- Needed: 200,000 a year, for dry indoor racks.
- Job: in a two-post rack it holds a server rail to the front of the post, while a flange on the rail's rear member holds the back. It must slide along the rail to suit the post.
- It runs on a steel channel 38.7 mm high and 6.2 mm deep, with lip edges 12.5 mm either side of mid-height.
- Datum: a stop plate on the channel, which ends its rearward travel. The rear flange comes as close as 23.4 mm behind the datum, and a 76 mm deep post must still be gripped.
- Post screws up to M6, at mid-height and 15.875 mm above and below, 9.3 mm out from the inner face of its web.
- A 0.4 mm spring pawl with two 4 mm holes, 24 mm apart, sits 33 mm ahead of the datum, in a 0.7 mm gap over the channel.
- Load: 42 N·m at the post from a drawn-out 30 kg server, shared with the rear flange.

The longer the sleeve, the better it resists tilting, but the 76 mm post limits it. At 54 mm long, the back of its flange stands 52.5 mm ahead of the stop, and 52.5 + 23.4 = 75.9 mm just grips the post.

It is a lipped sleeve with a flange standing out at its front end, folded from 1.5 mm DC01 in a progressive die and zinc plated. Inside it is 38.9 mm high, 0.1 mm clear above and below. The lips begin 8 mm behind the flange face, which leaves bare web behind the flange's bend. The flange has three 6.6 mm holes for the post screws.

Two eyelets are drawn from the web and flattened over the pawl. They need no rivets, and their 0.1 mm heads stay inside the 0.7 mm gap.

The load is not fully met. I estimate that the mounting holds a drawn-out server of about 16 kg, not 30 kg. The flanges bend first, so this part and the rear member must be made of HC420LA instead of DC01, still 1.5 mm thick. Its yield strength is at least 420 N/mm², against about 210, which by the same estimate gives 16 × 420 / 210 = 32 kg. A loaded sample must confirm it.

The part in CadQuery (millimetres):

```python
"""Centre bracket.

x runs to the rear from the flange's front face, y outward from the web's inner face; z = 0 is mid-height.
The stop plate, the brief's datum, is at x = 54 when the bracket rests against it.
"""

import cadquery as cq

T, R = 1.5, 1  # sheet, inside bend radius
BEND = R + T
HEIGHT = 43
WIDTH = 16.5
TOP = HEIGHT / 2
HOLE_PITCH, HOLE_Y, POST_HOLE = 15.875, 9.3, 6.6  # POST_HOLE passes M5, M6, 10-32 and 12-24
PEGS = [(HOLE_Y, HOLE_PITCH), (HOLE_Y, -HOLE_PITCH)]
POST_HOLES = [*PEGS, (HOLE_Y, 0)]
WEB_Z = 17.1  # where the bends begin
INNER_R, INNER_GAP = T / 2, 3.2  # the channel's inside bend radius, and the room between its web and lips
FIT = 0.1  # above and below, between channel and sleeve
STAND_OFF = 0.7  # the pawl springs the sleeve off the channel's web, onto its lips
OUTER_R, OUTER_GAP = INNER_R + T + FIT, INNER_GAP + 2 * T + STAND_OFF
OUTER_LIP = 13.5
NECK = 8  # bare web behind a post flange
POST_FLANGE = [(BEND, WEB_Z), (BEND + 0.5, WEB_Z), (8, TOP), (WIDTH, TOP)]
CENTRE_L = 54
SHIM = 0.4
EYELET_BORE, EYELET_HEAD, EYELET_HEAD_H = 2.5, 4.8, 0.1
EYELET = EYELET_BORE + T
EYELET_H = SHIM + EYELET_HEAD_H * (EYELET_HEAD ** 2 - EYELET_BORE ** 2) / (EYELET ** 2 - EYELET_BORE ** 2)  # as drawn
PAWL_X = 21
PAWL_Z = 12
PAWL_HOLES = [(PAWL_X, PAWL_Z), (PAWL_X, -PAWL_Z)]


def both(half):
    """An outline from its upper half."""
    return half + [(a, -b) for a, b in reversed(half)]


def elbow():
    """The bend from a web that runs to +x into a flange at x = 0."""
    return (
        cq.Workplane("XY")
        .center(BEND, BEND)
        .circle(BEND)
        .circle(R)
        .extrude(WEB_Z, both=True)
        .intersect(cq.Workplane("XY").box(BEND, BEND, 2 * WEB_Z, centered=(False, False, True)))
    )


def post_flange():
    """A flange for the screws of a two-post rack."""
    holes = cq.Workplane("YZ").pushPoints(POST_HOLES).circle(POST_HOLE / 2).extrude(T)
    return (
        cq.Workplane("YZ")
        .polyline(both(POST_FLANGE))
        .close()
        .extrude(T)
        .edges("|X")
        .filter(lambda e: abs(e.Center().y - POST_FLANGE[2][0]) < 0.01)
        .fillet(3)
        .edges("|X and >Y")
        .fillet(2)
        .cut(holes)
        .union(elbow())
    )


def floors(radius, gap, start, end):
    """Two flat floors, bent inboard from the edges of a web, each with the bend into its lip."""
    section = cq.Workplane("YZ", origin=(start, -gap / 2, 0))
    length = end - start
    outside = (
        section.rect(gap + 2 * T, 2 * (WEB_Z + radius + T))
        .extrude(length, combine=False)
        .edges("|X")
        .fillet(radius + T)
    )
    inside = (
        section.rect(gap, 2 * (WEB_Z + radius))
        .extrude(length, combine=False)
        .edges("|X")
        .fillet(radius)
    )
    middle = section.rect(gap + 2 * T, 2 * WEB_Z).extrude(length, combine=False)
    return outside.cut(inside).cut(middle)


def channel(radius, gap, start, end):
    """Floors and lips."""
    lip = (
        cq.Workplane("XY")
        .box(end - start, T, WEB_Z - OUTER_LIP, centered=False)
        .translate((start, -gap - T, OUTER_LIP))
        .edges("|Y and <Z")
        .fillet(1.5)
    )
    return floors(radius, gap, start, end).union(lip).union(lip.mirror("XY"))


def eyelets(as_set):
    """Two collars on the inside of a web: flattened over a spring, or as drawn."""
    collars = (
        cq.Workplane("XZ")
        .pushPoints(PAWL_HOLES)
        .circle(EYELET / 2)
        .extrude(SHIM if as_set else EYELET_H)
    )
    if as_set:
        heads = (
            cq.Workplane("XZ", origin=(0, -SHIM, 0))
            .pushPoints(PAWL_HOLES)
            .circle(EYELET_HEAD / 2)
            .extrude(EYELET_HEAD_H)
        )
        collars = collars.union(heads)
    return collars


as_set = True

bores = cq.Workplane("XZ").pushPoints(PAWL_HOLES).circle(EYELET_BORE / 2).extrude(2 * T, both=True)

result = (
    cq.Workplane("XY")
    .box(CENTRE_L - BEND, T, 2 * WEB_Z, centered=(False, False, True))
    .translate((BEND, 0, 0))
    .union(eyelets(as_set))
    .cut(bores)
    .union(post_flange())
    .union(channel(OUTER_R, OUTER_GAP, NECK, CENTRE_L))
)
```
